This part joins a pipette's handle to its swivelling manifold and houses the plunger's return spring; it takes 60 N upward, 35 N downward and a steady clamp through 121 °C steam. Depths are below the handle cup's end face, which has a 12.1 mm recess and two 2.5 mm notches, both 1.5 mm deep, and a gate stub 0.5 mm proud: a nut with a 14.3 mm lip and 16.7 mm pocket clamps from 2.5 mm; a release yoke's 2 mm ring, 14.3 mm in bore with a 12.7 mm side slot, rests at 9 mm, slides 7 mm down, and lifts 3 mm to come off sideways; the manifold's 11.12 mm bearings lie at 33.2 to 35.6 and 47.7 to 49.9 mm, with an 11 x 1.5 mm O-ring for friction. The spring, 7.6 mm across, spans 3 to 48.5 mm under a pushrod with an 8.3 mm head and 4.4 mm stem, moving 15 mm; 5,000 a year.

Clamp and spring load this tube even in the steriliser, so it is injection moulded in PEI, which holds its shape at 121 °C.

At the top, a 12 mm spigot centres it in the cup and two 2.4 mm dogs enter the notches, so swivelling cannot loosen the nut. The 16.4 mm flange is 2.5 mm thick. Reliefs 0.6 mm deep clear the cup's gate stub, and a 0.5 mm flat keeps the neck's own gate off the nut.

The stem is 14 mm, with a 12.4 mm waist where the yoke's ring arrives when lifted 3 mm. Only there does the yoke's slot pass.

An 11 mm journal turns in both bearings. Between shoulder and lower collar, 3.65 mm holds the 2.4 mm bearing wall and leaves 1.25 mm for the 1.5 mm O-ring, which takes out end play and gives the friction.

The bore tapers from 8.9 to 7.9 mm: it clears the pushrod's head over its stroke and steadies the spring on a 1.8 mm floor.

The model, in build123d:

```python
"""Neck, drawn upright. Heights run up from the ends of the manifold's tip cones, and CUP_END from the handle's foot at FOOT.
The handle cup's end face is at z = 125.5, so a depth below it is 125.5 - z."""

from functools import cache
from build123d import *

VESTIGE = 0.5  # the most that a trimmed gate stands proud
WALL = 1.8
NOTCH = 92
NECK_D, JOURNAL_D, NECK_FOOT, NUT_LIP, NECK_SPIGOT, DOG_W, DOG_H = 14, 11, 75.2, 123, 12, 2.4, 1.3
BEARING_TOP = NOTCH + 0.3
BEARING_END = NOTCH - WALL - 0.3
SWIVEL_GAP = 1.25
PUSH_SEAT = NECK_FOOT + WALL
YOKE_TOP = 116.5
YOKE_SEAT, YOKE_LIFT, WAIST_D = YOKE_TOP - 2, 3, 12.4  # lifted to the neck's waist, the yoke comes off forward
FOOT = 136
COUPLING_D = 18
CUP_END = -10.5
THREAD_CLEAR = COUPLING_D / 2 - 0.6  # radius that passes inside the crests of the clamping nut's M18 x 1 thread, as the flange must


def turned(*points):
    """A body of revolution about z from (radius, height) corners."""
    with BuildPart() as body:
        with BuildSketch(Plane.XZ):
            Polygon(*points, align=None)
        revolve(axis=Axis.Z)
    return body.part


@cache
def make_neck():  # clamped and keyed to the handle; the shells swivel on its foot
    r, j, w, flange = NECK_D / 2, JOURNAL_D / 2, WAIST_D / 2, THREAD_CLEAR - 0.2
    collar, waist, face = BEARING_END - SWIVEL_GAP, YOKE_SEAT + YOKE_LIFT - 0.2, FOOT + CUP_END
    with BuildPart() as neck:
        add(turned((2.4, NECK_FOOT), (j - 0.4, NECK_FOOT), (j, NECK_FOOT + 0.4), (j, collar - 2), (r, collar - 1.4), (r, collar), (j, collar),
                   (j, BEARING_TOP), (r, BEARING_TOP), (r, waist - 0.6), (w, waist), (w, waist + 2.4), (r, waist + 3.2), (r, NUT_LIP), (flange, NUT_LIP),
                   (flange, face), (NECK_SPIGOT / 2, face), (NECK_SPIGOT / 2, face + DOG_H), (4.45, face + DOG_H), (3.95, PUSH_SEAT), (2.4, PUSH_SEAT)))
        with Locations((0, 0, face + DOG_H / 2)), PolarLocations(flange - 1.45, 2):
            Box(2.6, DOG_W, DOG_H)
        split(bisect_by=Plane.YZ.offset(flange - VESTIGE), keep=Keep.BOTTOM)  # a flat keeps the gate off the coupling nut
        with Locations((0, 0, face)), PolarLocations(flange, 2, start_angle=90):
            Box(3.4, DOG_W, 2 * (VESTIGE + 0.1), mode=Mode.SUBTRACT)  # reliefs for the spring cup's gate, either way round
    return neck.part


result = make_neck()
```
